Users must take out a robot cleaner's main brush by hand. Design the guard that holds it in and forms the suction mouth; 100,000 a year.

Datum: wheel axle line y = 0, y rearward, floor z = 0. The chassis floor spans z = 11 to 13, free to x = ±95.5. On the left (+x) it is open from x = 68.3 to 88.5, y = 0 to 38.5, where the brush's gear case hangs through to z = 6. The brush, 19 mm radius with bristles to 19.8 mm, lies at y = 25, z = 19, from x = −56 to 63, in a tunnel of 21.5 mm radius; its 12 mm square bearing block spans x = −72 to −58.5 and needs support below and at its end. Dirt leaves through the rear wall, y = 48, above z = 28.

On both sides the chassis has an opening at x = 83.7 to 90.3, y = 50.3 to 55.7, and a finger well at x = 33 to 58, y = −10.5 to 0, whose roof (z = 16 to 18) is slotted from x = 34.7 to 42.6. A rubber lip 6.5 mm wide goes behind the mouth. Keep 3 mm off the floor; rug edges will strike it.

I make it one ABS moulding, a tray with 1.8 mm walls and its sole at z = 4. Rug edges meet a 30° ramp in front and 40° behind, so it rides up and does not catch.

The mouth is 121 × 31 mm. Behind it a scoop follows the bristles at 21 mm radius up to z = 17, and throws grit toward the outlet. The flat sole behind the mouth is wide enough for the rubber lip.

A solid scoop would be about 5 mm thick at its root, against walls of 1.8 mm: it would sink, warp the sole and slow every shot. So I core it from below, by a groove along it 3.5 mm wide at the sole, 5 mm deep and 0.8 mm wide at its end. That leaves about 1.6 mm on each side of the groove's end and 3.2 mm at the thickest, just above it. The rubber lip covers the groove and is glued on both sides of it, over 1.9 mm in front and 1.1 mm behind. As the lip is only as long as the brush, the groove's last 7 mm on the bearing block's side stay open; the groove is blind, so no air leaks there.

Two hooks at the rear reach through the chassis and overlap its floor by 2 mm. In front, two hairpin clips rise through the slots and catch on the well's roof with 0.8 mm barbs. Finger and thumb squeeze them, and the guard swings down on its hooks, with no loose screws. A small lug in each well stops it from sliding off the hooks.

The clips need notches in the tray's front edge, so a low wall behind them keeps the suction from leaking there. On the left, as drawn, it fails for 20 mm: at y = 1.7 to 3.5 it passes under the gear case's opening and meets no floor, so air from the notch and from inside the robot gets to the mouth. Before the mould is made, a second wall as high must be added between the tunnel and that opening, at x = 66.2 to 68, from the front ramp to the rear one. Two ribs and an end stop hold the bearing block.

CAD program (build123d, mm):

```python
"""Brush guard."""

from functools import cache
from math import cos, radians, sin, tan
from build123d import *

WALL = 2
DRAFT = 1
RIB_DRAFT = 0.6
COVE, SHUT_OFF = WALL / 2, 3.5  # radius of inside corners; lean of the edges at which the mould's halves shut on each other
SIDES = (1, -1)
CUT, KEEP = Mode.SUBTRACT, Mode.INTERSECT
FLOOR_Z = 11
FLOOR_TOP = FLOOR_Z + WALL
BULKHEAD_Y = (47.4, 50)
CASE_WALL = 1.8
BRUSH_Y = 25
BRUSH_R = 19
TUNNEL_X = 66
TUNNEL_R = 21.5
CORE_X = (-56, 63)
BLOCK_X = (-72, -58.5)
BLOCK_W = 12
GUARD_X, GUARD_Y, GUARD_Z, GUARD_SLOPE, MOUTH_Y = 94.5, (-11, 55.5), 4, 35, (9.5, 40.5)
GUARD_RAMPS = (30, 40)
HOOK_X = (84, 90)
HOOK_TOE = 2.2
CLIP_X, CLIP_Y, CLIP_T, CLIP_TOP, CLIP_BARB = (35, 42.5), (-7.5, -0.5), 1.7, 26, 0.8
FINGER_WELL, FINGER_WELL_Z, NOTCH_Y = ((33, 58), (-10.5, 0)), 16, 0.6


def slope(angle):
    return tan(radians(angle))


def prism(shape, z0, z1, draft=DRAFT, mode=Mode.ADD, both=False, plane=Plane.XY):
    faces = [face if face.normal_at().Z > 0 else -face for face in shape.faces()]
    solid = extrude(faces, amount=abs(z1 - z0), taper=draft, mode=Mode.PRIVATE)
    solid = plane * Pos(0, 0, z0) * (solid if z1 > z0 else solid.mirror(Plane.XY))
    add([solid, solid.mirror(Plane.YZ)] if both else solid, mode=mode)


def outline(*corners):
    """A polygon; a third number rounds that corner."""
    if sum(a[0] * b[1] - a[1] * b[0] for a, b in zip(corners, corners[1:] + corners[:1])) < 0:
        corners = corners[::-1]
    with BuildSketch() as sketch:
        Polygon(*(c[:2] for c in corners), align=None)
        for x, y, r in (c for c in corners if len(c) > 2 and c[2]):
            fillet(sketch.vertices().sort_by_distance((x, y, 0))[0], r)
    return sketch.sketch


def oblong(x, y, r=0):
    return outline((x[0], y[0], r), (x[1], y[0], r), (x[1], y[1], r), (x[0], y[1], r))


def block(x, y, z, r=0, draft=DRAFT, mode=Mode.ADD, both=False):
    prism(oblong(x, y, r), *z, draft, mode, both)


def cove(body, where=lambda middle: True, r=COVE):
    """Rounds the inside corners of a builder's part, picked by their middles."""
    sides = {}
    for face in body.faces():
        for edge in face.edges():
            sides.setdefault(edge, []).append(face)
    picked = [(edge, *faces) for edge, faces in sides.items() if len(faces) == 2 and where(edge @ 0.5)]
    fillet([edge for edge, one, other in picked if one.normal_at(edge @ 0.5).cross(other.normal_at(edge @ 0.5)).dot(edge % 0.5) < -0.5], r)


def across(shape, x, mode=Mode.ADD, both=False):
    """An outline in y and z, carried across from x[0] to x[1]."""
    prism(shape, *x, 0, mode, both, Plane.YZ)


def lengthwise(shape, y, draft=0, mode=Mode.ADD, both=False):
    """An outline in x and z, carried from y[0] to y[1]."""
    prism(shape, -y[0], -y[1], draft, mode, both, Plane.XZ)


def cross_bore(d, x, y, z):
    """A plain hole along x."""
    with BuildPart() as part, Locations((sum(x) / 2, y, z)):
        Cylinder(d / 2, abs(x[1] - x[0]), rotation=(0, 90, 0))
    return part.part


def guard_body(inset):
    """A tray with a ramp at its front and at its rear."""
    ends = []
    for y, way, angle in zip(GUARD_Y, SIDES, GUARD_RAMPS):
        z, y = GUARD_Z + inset, y + way * inset / sin(radians(angle))
        ramp = lambda height: (y + way * (FLOOR_Z - 1 - height) / slope(angle), height)
        ends.append([ramp(FLOOR_Z), ramp(z)] if inset else [(y, FLOOR_Z), (y, FLOOR_Z - 1), ramp(z)])
    level = inset / cos(radians(GUARD_SLOPE))
    with BuildPart() as body:
        block((level - GUARD_X, GUARD_X - level), (GUARD_Y[0] - 4.5 + level, GUARD_Y[1] + 4.5 - level), (FLOOR_Z, GUARD_Z + inset), 12 - level, GUARD_SLOPE)
        if inset:
            fillet(body.edges().group_by(Axis.Z)[0], COVE)
        across(outline(*ends[0], *ends[1][::-1]), (-GUARD_X - 1, GUARD_X + 1), KEEP)
    return body.part


def rib(y0, y1, floor, top):
    """The section of a low wall whose root is coved on both sides."""
    lean, r = (top - floor) * slope(DRAFT), CASE_WALL / 2
    return outline((y0 - COVE, floor - 0.5), (y0 - COVE, floor), (y0, floor, r), (y0 + lean, top), (y1 - lean, top), (y1, floor, r), (y1 + COVE, floor), (y1 + COVE, floor - 0.5))


def clip_sides():
    """Above the tray the clips narrow toward their bends."""
    with BuildPart() as part:
        block((CLIP_X[0] - 3, CLIP_X[1] + 3), CLIP_Y, (FLOOR_Z, CLIP_TOP + 1), draft=SHUT_OFF, both=True)
    return part.part


def finger_notches():
    with BuildPart() as part:
        block((CLIP_X[0] + 0.5, FINGER_WELL[0][1] + 0.3), (GUARD_Y[0] - 1, NOTCH_Y), (GUARD_Z - 1, FLOOR_Z), draft=SHUT_OFF, both=True)
    return part.part


def clip_gaps():
    """Inside each hairpin clip, and under its barb."""
    inner, outer, roof = CLIP_X[0] + CLIP_T, CLIP_X[1] - CLIP_T, CLIP_TOP - CLIP_T
    with BuildPart() as part:
        gap = outline((inner - 0.2, GUARD_Z - 1), (inner + 0.2, roof, 1.4), (outer - 0.1, roof, 1.4), (outer + 0.2, GUARD_Z - 1))
        under_barb = outline((CLIP_X[1] - 0.2, GUARD_Z - 1), (CLIP_X[1], FINGER_WELL_Z + WALL + 0.1), (FINGER_WELL[0][1], FINGER_WELL_Z + WALL + 0.1), (FINGER_WELL[0][1] + 0.2, GUARD_Z - 1))
        for shape in (gap, under_barb):
            lengthwise(shape, (NOTCH_Y + 1, GUARD_Y[0] - 1), both=True)
        block((-GUARD_X, GUARD_X), (-GUARD_X, NOTCH_Y), (GUARD_Z - 1, CLIP_TOP), draft=SHUT_OFF, mode=KEEP)
    return part.part


@cache
def make_brush_guard():
    """Two hooks at its rear edge and two clips at its front hold it: finger and thumb squeeze the clips, and it swings down."""
    floor, barb, front = GUARD_Z + CASE_WALL, FINGER_WELL_Z + WALL + 0.1, BRUSH_Y - TUNNEL_R
    with BuildPart() as clip:
        inner, outer = CLIP_X
        lengthwise(outline((inner - 0.2, GUARD_Z), (inner + 0.2, CLIP_TOP, 2.6), (outer - 0.1, CLIP_TOP, 2.6), (outer, barb + 3), (outer + CLIP_BARB, barb + 0.5), (outer + CLIP_BARB, GUARD_Z)), (1, GUARD_Y[0]))
        with BuildPart(mode=KEEP):
            block((inner - 1, outer + 2), CLIP_Y, (FLOOR_Z, GUARD_Z), draft=RIB_DRAFT)
            add(clip_sides())
        block((inner - 0.3, inner + CLIP_T + 0.2), (GUARD_Y[0] - 1, front - 1), (GUARD_Z, FLOOR_Z))
        add(clip_gaps(), mode=CUT)
    with BuildPart() as part:
        add(guard_body(0))
        add(guard_body(CASE_WALL), mode=CUT)
        add(finger_notches(), mode=CUT)
        with BuildPart():
            # A wall keeps the suction from the clips' notches
            across(rib(front - CASE_WALL, front, floor, FLOOR_Z), (-GUARD_X, GUARD_X))
            add([clip.part, clip.part.mirror(Plane.YZ)])
            add(guard_body(0) + Pos(0, 0, FLOOR_Z) * Box(2 * GUARD_X, 2 * GUARD_X, CLIP_TOP, align=(Align.CENTER, Align.CENTER, Align.MIN), mode=Mode.PRIVATE), mode=KEEP)
        # A lug in each finger well keeps the guard from sliding off its hooks
        block((CLIP_X[0] - 0.1, CLIP_X[0] + 1.5), (FINGER_WELL[1][0] + 0.25, CLIP_Y[0] - 0.7), (FLOOR_Z - 0.5, FLOOR_Z + 2.5), both=True)
        block((CORE_X[0] - 1, CORE_X[1] + 1), MOUTH_Y, (GUARD_Z, floor), 3, 0, CUT)
        # A scoop follows the bristles from the rear edge of the mouth, and throws the grit up toward the outlet in the rear wall
        with BuildPart():
            rear = BULKHEAD_Y[0]
            across(outline((MOUTH_Y[1], floor - 0.5), (rear + 0.4, floor - 0.5), (rear, BRUSH_R), (MOUTH_Y[1], BRUSH_R)), (-TUNNEL_X, TUNNEL_X))
            block((1 - TUNNEL_X, TUNNEL_X - 1), GUARD_Y, (GUARD_Z, BRUSH_R - 2), mode=KEEP)
            add(cross_bore(2 * (TUNNEL_R - 0.5), (-TUNNEL_X, TUNNEL_X), BRUSH_Y, BRUSH_R), mode=CUT)
        cove(part, lambda middle: abs(middle.X) < 1 and middle.Y > MOUTH_Y[1], 0.9)
        # A groove cores the scoop from below; the rubber lip is glued over it
        with BuildPart(mode=CUT):
            end = GUARD_Z + 5
            across(outline((MOUTH_Y[1] + 2.2, GUARD_Z), (rear - 1.2, GUARD_Z), (rear - 1.3, end, 0.3), (rear - 2.1, end, 0.3)), (-TUNNEL_X, TUNNEL_X))
            block((1 + WALL - TUNNEL_X, TUNNEL_X - WALL - 1), GUARD_Y, (GUARD_Z - 1, BRUSH_R), mode=KEEP)
        # Cradle and end stop of the bearing block
        for y in (BRUSH_Y - 3, BRUSH_Y + 3):
            block((BLOCK_X[0] - 1, BLOCK_X[1] - 2), (y - 0.8, y + 0.8), (floor, BRUSH_R - BLOCK_W / 2))
        block((BLOCK_X[0] - 2, BLOCK_X[0] - 0.1), (BRUSH_Y - 5, BRUSH_Y + 5), (floor, BRUSH_R + 4))
        y, toe = GUARD_Y[1], FLOOR_TOP + 0.1
        with BuildPart() as hook:
            across(outline((y - 1.9, FLOOR_Z - 0.5), (y, FLOOR_Z - 0.5), (y, toe), (y + HOOK_TOE - 0.6, toe), (y + HOOK_TOE, toe + 0.6), (y + HOOK_TOE, toe + 1.8), (y - 1.8, toe + 1.8)), (0, GUARD_X))
            block(HOOK_X, (y - 5, y + 5), (FLOOR_Z - 0.5, toe + 2), mode=KEEP)
        add(hook.part.mirror(Plane.YZ))
    return part.part


result = make_brush_guard()
```
